An energy chain beside a moving table is pulled along by this piece, which links the chain's end to the fixture plate on the table. Set the datum on the chain's centreline, level with the fixture plate's underside. That plate is 10 mm thick, ends at x −22 and has M4 threads at x −36, y ±11. The chain's end bracket, 26 mm wide, stands on the datum level beside it, with screw holes at x ±5, y 0 that need M3 threads below. The table moves 400 mm along y at 800 mm/s; the chain drags with up to 15 N, and a hand may press on it with 50 N. 400 a year, dry shop.

The fixture plate's underside and the chain bracket's foot are on one level, so a flat plate joins them without a bend. It is laser-cut from 3 mm DC01, 58 × 36 mm, and zinc plated.

It reaches from x −45 to 13. That covers both pairs of screws and the full width of the chain.

A hand on the chain is the worst load. It presses the plate away from the fixture's underside, so the M4 screws hold it and not the fixture's edge: 50 N at 36 mm from them gives 1,800 N mm. Their two 4.5 mm holes leave 27 mm of the width, or 27 × 3² / 6 = 40.5 mm³, and 1,800 / 40.5 = 44 MPa in the plate, under a third of the 140 MPa at which DC01 may begin to yield. The chain's drag turns the plate on its two M4 screws with 15 × 36 / 22 = 25 N each, which friction holds.

At 3 mm the steel also takes the chain's M3 screws in tapped holes, so no nuts have to be held underneath.

The model, in build123d:

```python
"""Y tow plate."""

from typing import NamedTuple
from build123d import *

UP = (0, 0, 1)
DOWN = (0, 0, -1)
RIGHT = (1, 0, 0)
BACK = (0, 1, 0)
CUT = Mode.SUBTRACT
PITCH = {3: 0.5, 4: 0.7, 5: 0.8, 6: 1, 8: 1.25}
CLEARANCE = {3: 3.4, 4: 4.5, 5: 5.5, 6: 6.6}
COUNTERBORE = {3: 6.5, 4: 7.5, 5: 9.5, 6: 11}


class Screws(NamedTuple):
    """A pattern of screws: the way they point, the points under their heads, and the grip before the thread begins."""

    kind: str
    m: int
    length: int
    way: tuple
    at: list
    grip: float

    def moved(self, *places):
        way = tuple(round(v, 9) for v in (places[0] * Pos(self.way)).position - places[0].position)
        return self._replace(way=way, at=[tuple((place * Pos(p)).position) for place in places for p in self.at])


def pm(half, middle=0):
    return (middle - half, middle + half)


def grid(*axes):
    points = [()]
    for values in axes:
        points = [(*p, v) for p in points for v in (values if isinstance(values, (tuple, list)) else (values,))]
    return points


BRACKET_T = 3
Y_CHAIN_X = 134
CHAIN_WALL = 2.5
CHAIN_SCREWS = Screws("sunk", 3, 6, DOWN, grid(7, pm(5), CHAIN_WALL), CHAIN_WALL)
TOW_SCREWS = Screws("button", 4, 12, UP, grid(98 - Y_CHAIN_X, pm(11), -BRACKET_T), BRACKET_T)
AXES = {"x": (Plane.YZ, RIGHT), "y": (Plane.XZ, BACK), "z": (Plane.XY, UP)}


def ends(span):
    return tuple(sorted(span)) if isinstance(span, tuple) else pm(span / 2)


def push(sketch, axis, span, mode):
    (plane, way), (start, end) = AXES[axis], ends(span)
    extrude(Pos(Vector(way) * start) * (plane * sketch), end - start, dir=way, mode=mode)


def outline(points):
    """A closed outline; a third number rounds that corner."""
    with BuildSketch() as sketch:
        Polygon(*[p[:2] for p in points], align=None)
        for p in points:
            if len(p) > 2:
                fillet(sketch.vertices().sort_by_distance((*p[:2], 0))[0], p[2])
    return sketch.sketch


def pad(axis, centres, size, radius, span, mode=Mode.ADD):
    """Rectangles with round corners; slots, if the radius is half their width."""
    with BuildSketch() as sketch:
        with Locations(*centres):
            if radius == min(size) / 2:
                SlotOverall(max(size), min(size), rotation=0 if size[0] > size[1] else 90)
            elif radius:
                RectangleRounded(*size, radius)
            else:
                Rectangle(*size)
    push(sketch.sketch, axis, span, mode)


def turned(points, mode=Mode.ADD):
    revolve(Plane.XZ * outline(points), Axis.Z, mode=mode)


def drilled(screws, profile):
    """One hole of this half section (radius, depth from under the head) for each screw."""
    with BuildPart() as tool:
        turned(profile)
    with Locations(*[Plane(origin=p, z_dir=screws.way) for p in screws.at]):
        add(tool.part, mode=CUT)


def clear(screws, sink=0):
    """Clearance holes, with the head's countersink or a counterbore so deep."""
    r, grip = CLEARANCE[screws.m] / 2, screws.grip
    mouth = [(r, 0), (0, 0)]
    if screws.kind == "sunk":
        mouth = [(r, 1.12 * screws.m - r), (1.12 * screws.m, 0), (0, 0)]
    elif sink:
        mouth = [(r, 0), (COUNTERBORE[screws.m] / 2, 0), (COUNTERBORE[screws.m] / 2, -sink), (0, -sink)]
    drilled(screws, [(0, grip), (r, grip), *mouth])


def tap(screws, through=0):
    """Tapped holes: through a wall so thick, or blind, with two pitches past the tip and three more of core hole."""
    r, pitch, start = screws.m / 2, PITCH[screws.m], screws.grip
    if through:
        drilled(screws, [(0, start), (r, start), (r, start + through), (0, start + through)])
    else:
        end, core = screws.length + 2 * pitch, r - pitch / 2
        drilled(screws, [(0, start), (r, start), (r, end), (core, end), (core, end + 3 * pitch), (0, end + 3 * pitch + 0.6 * core)])


with BuildPart() as part:
    pad("z", [(-16, 0)], (58, 36), 3, (-BRACKET_T, 0))
    clear(TOW_SCREWS)
    tap(CHAIN_SCREWS.moved(Pos(0, 7, 0) * Rot(0, 0, -90)), BRACKET_T)

result = part.part
```
